- One of four stacked layers that fill the basin hull of a small model boat, so that it floats even when swamped. This is the second from the top.
- Datum: on the centre line, level with the basin's underside, below the foremost edge of its rim. Distances run aft and up.
- The layer below ends at 42 mm up; the deck layer begins at 62 mm. Both are stuck to this one.
- The basin's inside at 42 mm up: 183.6 mm wide, from 33.2 to 305.8 mm aft, with corner radii of 73.8 mm in front and 57.8 mm behind. It widens upward.
- Two beams are clamped under the deck, across the boat and centred on it, at 254 and 278 mm aft. Each is 87.4 mm long, 7.4 mm wide and 7.8 mm deep.
- Wet at times, in fresh water.
- One needed.

The layer has to fill as much of the bowl as it can and leave the two beams free. The space is 20 mm high, so I laser-cut it from 20 mm foam board, with no work on its faces.

The bowl widens upward, so a square-edged board touches only at its lower edge. I size it there with 0.5 mm of play all round: 182.6 x 271.6 mm, with corners of 73.3 and 57.3 mm radius. The wedge of space left above is the price of a straight cut.

The beams together cover 87.4 x 31.4 mm. One window of 100 x 44 mm with 12 mm corners takes both, with 6.3 mm to spare at each side. Cutting it right through avoids milling a pocket.

About 416 cm² of board, 2 cm thick, displaces 0.83 litre. That is 0.83 kg of lift, less the foam's own weight, when the hull is flooded.

CAD program (OpenSCAD, mm):

```openscad
// Upper foam. The origin is on the centre line, 166 mm aft of the brief's datum and 42 mm above it, at the layer's underside; +y runs aft, +z up.

$fn = 192;
eps = 0.01;

P = 8;                                        // hole pitch of the beams
TUB_W = 228;
BOW_Y = -166;
STERN_Y = 169;
BOW_R = 96;
STERN_R = 80;
TUB_WALL = 1.2;
FLOOR_R = 30;
BOWL = [21, 32, 28];                          // side, bow, stern
LAYER_T = 20;
LAYER_PLAY = 0.5;
FOAM_R = 12;
BRICK_Y = 9 * P;
POST_YS = [BRICK_Y + 2 * P, BRICK_Y + 5 * P];
BACKING_POCKET = [100, 44];                   // the window for the two beams under the deck: across the boat, and along it

// The rim's edge from above, or what lies so far inside it.
module hull_outline(side = 0, bow = 0, stern = 0) {
    bow_r = max(BOW_R - side, FLOOR_R);
    stern_r = max(STERN_R - side, FLOOR_R);
    hull()
        for (s = [-1, 1]) {
            translate([s * (TUB_W / 2 - side - bow_r), BOW_Y + bow + bow_r])
                circle(bow_r);
            translate([s * (TUB_W / 2 - side - stern_r), STERN_Y - stern - stern_r])
                circle(stern_r);
        }
}

module foam_pocket(size, x, y) {
    translate([x, y])
        offset(r = FOAM_R)
            square([size[0] - 2 * FOAM_R, size[1] - 2 * FOAM_R], center = true);
}

// The layer fits the bowl at its lower edge and has the backing beams' window.
difference() {
    linear_extrude(LAYER_T)
        hull_outline(
            side = BOWL[0] + TUB_WALL + LAYER_PLAY,
            bow = BOWL[1] + TUB_WALL + LAYER_PLAY,
            stern = BOWL[2] + TUB_WALL + LAYER_PLAY
        );
    translate([0, 0, -eps])
        linear_extrude(LAYER_T + 2 * eps)
            foam_pocket(BACKING_POCKET, 0, (POST_YS[0] + POST_YS[1]) / 2);
}
```
